A mine robot that hangs under a rail recharges beside an induction pad, and this part holds the pad out from the rail; 60 are needed a year, for wet, dusty roadways. From the middle of the rail's top, with x along the rail, a clamp plate has its upper face at z = 8 mm, takes M10 bolts at (±95, ±58), and has two more bolt heads standing on it at (0, ±58). The pad unit weighs 8 kg, is 300 wide (386 over its fixing strips), 278 high and 76 deep, and hangs with its centre at z = −490 and its back at y = −315, on M6 threads at x = ±182, 119 above and below that centre; level with these threads, at x = ±89, four screw heads 10.5 across stand 3.3 out of its back; the robot passes at y = −212, and the pad must be adjustable on site by 10 mm across the rail, and in height.

The pad needs a stiff arm and two adjustments, which one plate of 5 mm S355, laser cut and bent once, gives without a weld.

The top is a fork. Its slots of 160 × 11 mm slide on the four bolts by ±16.5 mm, and its 132 mm gap clears the two middle bolt heads. At the bolts, pad and frame bring 33 N m on two tines with 65 mm of net width each: 33 000/542 = 61 MPa. The tines still bend enough to swing the pad in by about 5 mm, which the slots take out.

The upright is 390 mm wide, so 9.5 mm of steel stays outside each height slot. The slots would let the pad rise by 191 mm, but its upper screw heads meet the corners where the window narrows after about 168 mm; it can sink by only 1.5 mm, so the clamp must not sit high. The window makes room for these heads and saves about 5 kg. Six further 6.6 mm holes have no use here. Powder coat keeps rust off.

The part in OpenSCAD (millimetres):

```openscad
// Dock frame.
// One bent plate: a fork that slides across the rail on its slots, and a frame in which the pad is set for height.

$fn = 96;
eps = 0.1;

CLEAR_M6 = 6.6;
CLEAR_M10 = 11;
CLAMP = [320, 140, 8];
CLAMP_BOLT_X = 95;
DOCK_Y = 320;
DOCK_T = 5;
DOCK_REACH = 95;
DOCK_HALF = 195;
DOCK_TOP_HALF = 142;
DOCK_BOTTOM = -729;
DOCK_SHOULDER = -140;
DOCK_WINDOW = [126, -655, -206];  // half width, bottom, top
DOCK_NECK = [80, -43];  // half width, top
DOCK_SLOT_X = 182;
DOCK_SLOT_W = 7;
DOCK_SLOT = [-614, -176];
DOCK_HOLES = [for (side = [-1, 1], z = [-205, -528, -619]) [side * 140, z]];

top = CLAMP[2] + DOCK_T;
bend_r = 8;

function unit(v) = v / norm(v);
function xy(c) = [c[0], c[1]];

// Points of the arc of radius r that rounds corner p between a and b.
function arc(a, p, b, r) =
    let (
        u = unit(a - p),
        v = unit(b - p),
        half = acos(u * v) / 2,
        centre = p + unit(u + v) * r / sin(half),
        start = p + u * r / tan(half) - centre,
        from = atan2(start[1], start[0]),
        sweep = -sign(cross(u, v)) * (180 - 2 * half),
        n = ceil($fn * abs(sweep) / 360)
    )
    [for (i = [0:n]) centre + r * [cos(from + sweep * i / n), sin(from + sweep * i / n)]];

// A closed outline through corners [x, y, r], r being the corner's radius.
module outline(corners) {
    n = len(corners);
    polygon([
        for (i = [0:n - 1])
            let (c = corners[i])
            each c[2] > 0
                ? arc(xy(corners[(i + n - 1) % n]), xy(c), xy(corners[(i + 1) % n]), c[2])
                : [xy(c)]
    ]);
}

// Corners of the right half of an outline, followed by those of the left.
function mirrored(corners) = concat(
    corners,
    [for (i = [len(corners) - 1:-1:0]) [-corners[i][0], corners[i][1], corners[i][2]]]
);

// An upright slot, length being overall.
module slot(length, width) {
    hull()
        for (side = [-1, 1])
            translate([0, side * (length - width) / 2])
                circle(d = width);
}

// The bent strip, seen from the side.
module strip() {
    rotate([90, 0, 90])
        linear_extrude(2 * (DOCK_HALF + eps), center = true)
            outline([
                [DOCK_REACH, top, 0],
                [-DOCK_Y, top, bend_r + DOCK_T],
                [-DOCK_Y, DOCK_BOTTOM - eps, 0],
                [-DOCK_Y + DOCK_T, DOCK_BOTTOM - eps, 0],
                [-DOCK_Y + DOCK_T, top - DOCK_T, bend_r],
                [DOCK_REACH, top - DOCK_T, 0]
            ]);
}

// The outline of the plate, seen from the front.
module face() {
    translate([0, DOCK_REACH + eps, 0])
        rotate([90, 0, 0])
            linear_extrude(DOCK_Y + DOCK_REACH + 2 * eps)
                outline(mirrored([
                    [DOCK_HALF, DOCK_BOTTOM, 4],
                    [DOCK_HALF, DOCK_SHOULDER, 10],
                    [DOCK_TOP_HALF, -8, 0],
                    [DOCK_TOP_HALF, top + eps, 0]
                ]));
}

module front_openings() {
    wide = DOCK_WINDOW[0];
    sill = DOCK_WINDOW[1];
    lintel = DOCK_WINDOW[2];

    outline(mirrored([
        [wide, sill, 12],
        [wide, lintel, 8],
        [DOCK_NECK[0], lintel, 34],
        [DOCK_NECK[0], DOCK_NECK[1], 8]
    ]));
    for (x = [-DOCK_SLOT_X, DOCK_SLOT_X])
        translate([x, (DOCK_SLOT[0] + DOCK_SLOT[1]) / 2])
            slot(DOCK_SLOT[1] - DOCK_SLOT[0], DOCK_SLOT_W);
    for (p = DOCK_HOLES)
        translate(p)
            circle(d = CLEAR_M6);
}

module top_openings() {
    outline(mirrored([[66, -255, 8], [66, DOCK_REACH + eps, 0]]));
    for (x = [-CLAMP_BOLT_X, CLAMP_BOLT_X])
        translate([x, 0])
            slot(160, CLEAR_M10);
}

module dock_frame() {
    difference() {
        intersection() {
            strip();
            face();
        }
        translate([0, -DOCK_Y + DOCK_T + eps, 0])
            rotate([90, 0, 0])
                linear_extrude(DOCK_T + 2 * eps)
                    front_openings();
        translate([0, 0, CLAMP[2] - eps])
            linear_extrude(DOCK_T + 2 * eps)
                top_openings();
    }
}

dock_frame();
```
